A robot's battery needs a seat on the hull floor. The pack is 176 mm long, 340 wide and 185 high, and weighs 14 kg. It rests on a foam ring, 170 x 334 mm outside and 15 mm wide, which is glued to the seat. Other parts hold the pack down and stop it moving lengthwise; the seat must stop it moving sideways. Allow 3 g, which is 410 N, for knocks and landings.

The seat is fixed to a flat steel floor between two cross beams whose faces are 180 mm apart. The side walls' doublers are 392 mm apart. The pack is lowered in from above with little room for hands, so it should find its place easily. Sixty are needed a year, and the robot's mass is already a worry.

Only sideways restraint is asked, so the tray is a plain channel: a base with two upturned rims and open ends. It is cut and bent from 2 mm S235 and welded to the steel floor. At 176 mm long it drops between the beams with 2 mm at each end.

The rims are 344 mm apart inside, which gives the pack 2 mm a side for lowering in. They stand 30 mm high. If all 410 N pushed at a rim's top edge, the bend would see 410 x 28 / (176 x 2² / 6) = about 98 MPa, well below yield.

The pack bears only on the foam ring, so the middle of the base does no work. A 136 x 300 mm window takes it out, saves 0.64 kg and leaves a full seat under the foam.

The model, in CadQuery:

```python
"""Battery tray."""

import cadquery as cq

SHEET_T = 2  # the tray's sheet
BATTERY_L = 176
BATTERY_W = 340
TRAY_RIM = 30
PAD_W = 15


def channel(plane, wide, deep, thick):
    """Section of a sheet with both edges bent toward the plane's -y, which is up in this tray: its back lies at y = 0, its inside radius is one thickness."""
    x = wide / 2
    return (
        cq.Workplane(plane)
        .moveTo(-x, -deep)
        .lineTo(-x, -2 * thick)
        .tangentArcPoint((-x + 2 * thick, 0), relative=False)
        .lineTo(x - 2 * thick, 0)
        .tangentArcPoint((x, -2 * thick), relative=False)
        .lineTo(x, -deep)
        .lineTo(x - thick, -deep)
        .lineTo(x - thick, -2 * thick)
        .tangentArcPoint((x - 2 * thick, -thick), relative=False)
        .lineTo(-x + 2 * thick, -thick)
        .tangentArcPoint((-x + thick, -2 * thick), relative=False)
        .lineTo(-x + thick, -deep)
        .close()
    )


TRAY_W = BATTERY_W + 4 * SHEET_T

tray = channel(
    cq.Plane(origin=(0, 0, 0), xDir=(0, 1, 0), normal=(-1, 0, 0)), TRAY_W, TRAY_RIM, SHEET_T
).extrude(BATTERY_L / 2, both=True)

window = (
    cq.Workplane("XY")
    .rect(BATTERY_L - 10 - 2 * PAD_W, BATTERY_W - 10 - 2 * PAD_W)
    .extrude(SHEET_T)
    .edges("|Z")
    .fillet(8)
)

result = tray.cut(window)
```
